This is the base plate of a 100 g hopping robot; every other assembly fastens to it. Five are needed a year, for dry indoor use.

Datum: midway between the two leg pivots, X forward, Y left, Z up, in mm.

- Leg pivots: 4 mm ground shoulder screws along Y at X 0, Z 0. They slide through the chassis, inside forks with a 5.7 gap centred at Y ±13.75. The gap is 9.6 deep below the pivot.
- The arms swing from 18° back to 65° forward of straight down. Forward, they stop against a flat face at Z 5.5; backward, against the rear bracket.
- Rear bracket: two forks with 3.7 gaps at Y ±13, clamped by M3 screws along Y at X -10, Z 1.5. It also bears on the face at Z 5.5.
- Top face at Z 8, with M2 screws at X -5, 5 and 10 on the centre line, and at X 15 and 20, Y ±15. The centre nuts must not turn.
- A battery pad, 12.7 × 24, sits on top at X 20.
- Each leg pushes with up to 3.2 N at Y ±33.5. In a landing, a support on one side's front screws takes 6 N at X 47.5.

The chassis has to hold two pivots and a bracket below a flat deck. At five a year I print it in PETG, deck on the bed, so the two fins stand up without support.

The plate is 44 × 40 × 2.5 mm, with M2 clearance holes on a 5 mm grid that takes in all the given screws. Hexagonal pockets, 1.5 mm deep, hold the three centre nuts from below.

Each fin is 3.5 mm thick, which leaves 0.2 mm in the bracket's forks. At the pivot a pad lengthens the seat to 5 mm, or 4.4 mm between its chamfers. The leg's moment is 3.2 × 19.75 = 63 N mm, so the edge pressure is about 5 MPa. In the bare fin it would be about 12 MPa. If half the plate's width takes a landing, its weakest row of holes sees 6 × 32.5 / 12 = 16 MPa.

The seats are reamed to 4.03 mm for a slip fit. The keel under the pivot stays within 9.1 mm of the axis, so it clears the floor of the swinging fork.

The part in FreeCAD (millimetres):

```python
"""Chassis. Perforated plate with two fins beneath."""

import math
import FreeCAD as App
import Part
from FreeCAD import Vector

M2_FLATS, M2_HOLE = 4, 2.4
M3_HOLE = 3.3
POCKET_PLAY, POCKET_DEPTH = 0.1, 1.5  # the nuts are drawn into these pockets, which keep them from turning
LEAD_IN = 0.3
PLATE_REAR, PLATE_FRONT, PLATE_W = -17, 27, 40
PLATE_LOW, PLATE_T = 5.5, 2.5
PLATE_REAR_R, PLATE_FRONT_R = 7, 4
GRID, GRID_ROWS, GRID_COLUMNS = 5, range(-2, 5), range(-3, 4)  # pitch of the holes, and their places along X and Y in pitches
FIN_Y, FIN_T, FIN_R = 13, 3.5, 8.6
FIN_REAR, FIN_FRONT, FIN_BACK, FIN_WAIST = -16, 10, -4.5, -3
BRACKET_X, BRACKET_Z = -10, 1.5
PIVOT_D = 4
SEAT_L = 5
SEAT_R = 4.5
SEAT_PLAY = 0.03
PIVOT_SEAT = PIVOT_D + SEAT_PLAY
BRIDGE_HOLES = [(GRID, 0), (2 * GRID, 0)]
HOLDER_SCREW_X = -GRID
MIDDLE_HOLES = [*BRIDGE_HOLES, (HOLDER_SCREW_X, 0)]
TOL = 1e-4


def nut_pocket(flats, x, y, turn=0):
    radius = (flats + POCKET_PLAY) / 2 / math.cos(math.radians(30))
    angles = [math.radians(turn + 60 * i) for i in range(6)]
    points = [Vector(x + radius * math.cos(a), y + radius * math.sin(a), PLATE_LOW) for a in angles]
    pocket = Part.Face(Part.makePolygon(points + points[:1]))
    return pocket.extrude(Vector(0, 0, POCKET_DEPTH))


def mouths(part, bore):
    return [e for e in part.Edges if isinstance(e.Curve, Part.Circle) and abs(e.Curve.Radius - bore / 2) < 0.01]


def fin():
    """The left fin: it carries a hinge arm on its keel, and a fork of the rear bracket behind it."""
    root = PLATE_LOW + 1
    corners = [(FIN_REAR, FIN_WAIST), (FIN_BACK, FIN_WAIST), (FIN_BACK, -FIN_R)]
    side = -FIN_T / 2
    points = [(FIN_R, 0), (FIN_FRONT, root), (FIN_REAR, root), *corners, (0, -FIN_R)]
    points = [Vector(x, side, z) for x, z in points]
    bend = FIN_R * math.sqrt(0.5)
    arc = Part.Arc(points[-1], Vector(bend, side, -bend), points[0]).toShape()
    outline = Part.Wire(Part.makePolygon(points).Edges + [arc])
    plate = Part.Face(outline).extrude(Vector(0, FIN_T, 0))
    for (x, z), radius in zip(corners, (4.5, 2, 2)):
        plate = plate.makeFillet(radius, [e for e in plate.Edges if e.CenterOfMass.distanceToPoint(Vector(x, 0, z)) < TOL])
    plate = plate.cut(Part.makeCylinder(M3_HOLE / 2, FIN_T + 2, Vector(BRACKET_X, side - 1, BRACKET_Z), Vector(0, 1, 0)))
    plate = plate.makeChamfer(LEAD_IN, [e for e in plate.Edges if abs(abs(e.CenterOfMass.y) - FIN_T / 2) < TOL])

    # the pad lengthens the pivot screw's seat toward the limb, and runs up to the plate as a rib
    pad_end = SEAT_L - FIN_T / 2
    rib = Part.makePolygon([
        Vector(SEAT_R, 0, 0),
        Vector(SEAT_R, 0, root),
        Vector(-SEAT_R, 0, root),
        Vector(-SEAT_R, 0, 0),
    ])
    arc = Part.Arc(Vector(-SEAT_R, 0, 0), Vector(0, 0, -SEAT_R), Vector(SEAT_R, 0, 0)).toShape()
    pad = Part.Face(Part.Wire(rib.Edges + [arc])).extrude(Vector(0, pad_end, 0))
    pad = pad.makeChamfer(LEAD_IN, [e for e in pad.Edges if abs(e.CenterOfMass.y - pad_end) < TOL])
    plate = plate.fuse(pad).removeSplitter()

    plate = plate.cut(Part.makeCylinder(PIVOT_SEAT / 2, 2 * SEAT_L, Vector(0, -SEAT_L, 0), Vector(0, 1, 0)))
    return plate.makeChamfer(LEAD_IN, mouths(plate, PIVOT_SEAT))


plate = Part.makeBox(PLATE_FRONT - PLATE_REAR, PLATE_W, PLATE_T, Vector(PLATE_REAR, -PLATE_W / 2, PLATE_LOW))
for end, radius in ((PLATE_REAR, PLATE_REAR_R), (PLATE_FRONT, PLATE_FRONT_R)):
    plate = plate.makeFillet(radius, [
        e for e in plate.Edges
        if abs(e.CenterOfMass.x - end) < TOL and abs(e.CenterOfMass.z - PLATE_LOW - PLATE_T / 2) < TOL
    ])
plate = plate.makeChamfer(LEAD_IN, [e for e in plate.Edges if abs(e.CenterOfMass.z - PLATE_LOW - PLATE_T) < TOL])
holes = [(row * GRID, column * GRID) for row in GRID_ROWS for column in GRID_COLUMNS]
plate = plate.cut([
    Part.makeCylinder(M2_HOLE / 2, PLATE_T + 2, Vector(x, y, PLATE_LOW - 1))
    for x, y in holes if abs(y) <= GRID or x > FIN_FRONT
])

left_fin = fin()
right_fin = left_fin.mirror(Vector(0, 0, 0), Vector(0, 1, 0))
left_fin.translate(Vector(0, FIN_Y, 0))
right_fin.translate(Vector(0, -FIN_Y, 0))
chassis = plate.fuse([left_fin, right_fin]).removeSplitter()
chassis = chassis.cut([nut_pocket(M2_FLATS, x, y, 30) for x, y in MIDDLE_HOLES])

result = chassis
Part.show(result)
```
